Please draw the side plate of a demolition robot's middle arm, a welded box with two such sides 94 mm apart. From the shoulder pivot, x along the arm and y up, in mm, it holds 35 mm pins at:
- (-85, 15): lift cylinder, up to 93 kN
- (0, 0): shoulder, up to 125 kN
- (265, -72): reach cylinder, up to 81 kN
- (445, -90): foot of the elbow cylinder, up to 65 kN
- (1170, 0): next arm, about 65 kN

Two sides share each load. Collars, 62 across and 8 thick, are welded outside at every pin but the elbow cylinder's. There a guard passes 0.5 mm from the plate.

The box's back is a 12 mm plate with its top at y 42. The belly, 8 mm, runs from (80, -20) by (1020, -38) to (1108, 10). A hose clamp needs an M8 thread at (540, 0). Breaker shocks throughout. 300 a year.

The bare bore at the elbow cylinder sets the thickness, since no collar fits under the guard. In 10 mm plate, 32.5 kN on a 35 mm bore is 93 MPa. At the shoulder the collar makes it 18 mm, and 62.5 kN give 99 MPa. S355 suits both, and the plate is laser-cut in one piece, about 1,330 mm long.

Each pin sits in a rounded lobe: 48 mm radius at the shoulder, 36 to 40 elsewhere. Between the lobes the lower edge rises in hollows of 160 to 500 mm radius. They take out steel that carries little, and leave no sharp notch where shocks could start a crack. Past the elbow cylinder's foot the plate narrows to about 83 mm, and still covers back and belly.

The upper edge runs at y 42, flush with the back plate, for a straight weld. The M8 hole is tapped in the flat plate. The pin bores are opened and reamed through both sides after welding.

The model, in build123d:

```python
"""Second arm side."""

import cmath
import math
from build123d import *

PIN_D = 35
ARM2 = 1170
TAIL_PIN, REACH_PIN, ELBOW_FOOT = (-85, 15), (265, -72), (445, -90)
ARM2_T = 10
TWIN_AT = (540, 0)


def wrapped(*lobes):
    """The outline that a taut band takes round lobes (x, y, r), anticlockwise; r < 0 is a hollow, no r a corner."""
    lobes = [(complex(*p[:2]), p[2] if len(p) > 2 else 0) for p in lobes]
    runs, edges = [], []
    for (a, ra), (b, rb) in zip(lobes, lobes[1:] + lobes[:1]):
        way = cmath.rect(1, cmath.phase(b - a) + math.asin(max(-1, min(1, (ra - rb) / abs(b - a)))))
        runs.append([Vector(z.real, z.imag) for z in (a - 1j * way * ra, b - 1j * way * rb, way)])
    for (start, end, way), (following, _, _) in zip(runs, runs[1:] + runs[:1]):
        edges.append(Edge.make_line(start, end))
        if (following - end).length > 1e-6:
            edges.append(Edge.make_tangent_arc(end, way, following))
    face = Face(Wire(edges))
    return face if face.normal_at().Z > 0 else -face


def drill(d, *centres, depth=None, on=Plane.XY):
    """Holes square to a plane of the piece that is being built: through, or so deep under that plane."""
    with BuildSketch(on) as holes:
        with Locations(*centres or [(0, 0)]):
            Circle(d / 2)
    extrude(holes.sketch, -(depth or 2000), both=not depth, mode=Mode.SUBTRACT)


def plate(outline, t, *holes):
    """A flat piece, z 0 to t; holes: (diameter, centre, centre, ...)."""
    with BuildPart() as piece:
        extrude(outline, t)
        for d, *centres in holes:
            drill(d, *centres)
    return piece.part


outline = wrapped((*TAIL_PIN, 36), (0, 0, 48), (16, -560, -500), (*REACH_PIN, 38), (340, -265, -160), (*ELBOW_FOOT, 36), (682, -345, -300), (ARM2, 0, 40), (ARM2 - 80, -258, 300), (0, 242, -200))

result = plate(outline, ARM2_T, (PIN_D, TAIL_PIN, (0, 0), REACH_PIN, ELBOW_FOOT, (ARM2, 0)), (8, TWIN_AT))
```
